Gathers the light of a small white lamp and throws it forward from the front cover of an indoor camera.

Datum: the circuit board's front face, on the lamp's axis.
- Lamp: 5.7 mm across for the first 1 mm, then 4.8 mm, 5.3 mm tall with a rounded top.
- Cover: a 10.0 mm hole, up to 10.2 mm at its inner end. The inner end is a flat seat 0.9 mm above the board. The cover's curved outside crosses the hole from 7.6 mm above the board on one side to 5.2 mm on the other; nothing may stand out.
- The cover is screwed down over the board after this part is in.
- It is seen from outside and should look bright.
- 50,000 a year, -10 to 50 °C.

The part needs a bright surface. ABS takes plating well, so I mould it and chrome it; the same coat serves as mirror and as finish. It also conducts, and the part's foot is pressed onto the board, where solder mask alone is no safe insulation. The foot reaches from 6 to 11.7 mm across and can sit 0.15 mm off the lamp's axis. So I ask the board's designer to keep the board's front free of all copper, be it tracks, vias, pads or fill, in a ring from 5 to 13 mm across round that axis; the lamp's own tracks leave on the back. Even off the axis, the foot then stays 0.35 mm from copper on its inside and 0.5 mm on its outside.

A 0.9 mm flange, 11.7 mm across, fills the space between the board and the cover's seat. Closing the cover holds it, with no fastener. The body is 9.9 mm across and ends 5.2 mm up, level with the lowest edge of the hole, so it stands out nowhere.

The throat is 6 mm wide and passes the lamp's foot with 0.15 mm all round. From 2.6 mm up it flares to 8.1 mm at the rim, beside the part of the lamp that gives the light. The flare and the straight throat both leave the mould in one direction. The gate sits on the flange, out of sight.

The model, in CadQuery:

```python
"""Reflector."""

import cadquery as cq

LAMP_D = 10.0
FACE_BOARD_Y, FLANGE_T, FLANGE_W = -60.0, 0.9, 0.9
LAMP_RIM_Y = -65.2


def turned(points):
    """A body of revolution about z from (r, z) corners."""
    return cq.Workplane("XZ").polyline(points).close().revolve(360, (0, 0), (0, 1))


r, top, throat = LAMP_D / 2 - 0.05, FACE_BOARD_Y - LAMP_RIM_Y, 3.0
reflector = turned([
    (throat, 0),
    (r + FLANGE_W, 0),
    (r + FLANGE_W, FLANGE_T),
    (r + 0.06, FLANGE_T),
    (r, top - 0.3),
    (r - 0.3, top),
    (r - 0.9, top),
    (throat, top - 2.6),
])

result = reflector
```
